Positions here are measured along a tricycle's front axle from the wheel's mid-plane, the same on both sides. The axle turns in two bearings, and something has to stop it sliding sideways through them.

Each bearing's inner ring ends at 63.5 mm and is 22.8 mm outside. The axle's journal is 16.98 mm in diameter and fully round out to 72 mm, where the flats of the crank's square taper begin. The crank's inner face ends up near 77 mm. Its exact place depends on how far the bolt draws it up the taper, so it must not touch your part.

A foot can push the axle sideways with up to 400 N. The part is in plain view, gets wet, and turns with the axle. We need 20,000 a year, two on each tricycle.

Since the crank may not serve as the stop, the part has to hold on the axle by itself. I make it a plain ring, pressed on against the bearing.

The 16.93 mm bore is 0.05 mm under the journal. That stretches the ring by up to 0.3 %, past yield at the bore even in S355, so it is pressed on once and not reused. Over about 8.5 mm of full journal the grip should be several kilonewtons, far above 400 N.

It is 12 mm long and ends at 75.5 mm, which leaves 1.5 mm for the crank to draw up. The 23 mm outside covers nearly all of the inner ring's face.

The ring is turned, with a 0.3 mm chamfer outside and 0.2 mm at the bore to start it on the axle, and chromed because it shows.

CAD program (CadQuery, mm):

```python
"""Crank spacer. z = 0 is the end against the bearing, 63.5 mm from the wheel's mid-plane, and z points outward to the crank."""

import cadquery as cq

TIGHT = 0.07
SU003_LONG = 17.5  # length of the bearing's inner ring, which begins at HOLDER_X
AXLE_D = 17
SPACER_D = 21
HOLDER_X = 46
CRANK_IN = 77


def spacer(d, bore, long):
    return (
        cq.Workplane("XY")
        .circle(d / 2)
        .circle(bore / 2)
        .extrude(long)
        .edges(cq.selectors.RadiusNthSelector(-1))
        .chamfer(0.3)
        .edges(cq.selectors.RadiusNthSelector(0))
        .chamfer(0.2)
    )


result = spacer(SPACER_D + 2, AXLE_D - TIGHT, CRANK_IN - 1.5 - HOLDER_X - SU003_LONG)  # pressed on against its bearing, clear of the crank
```
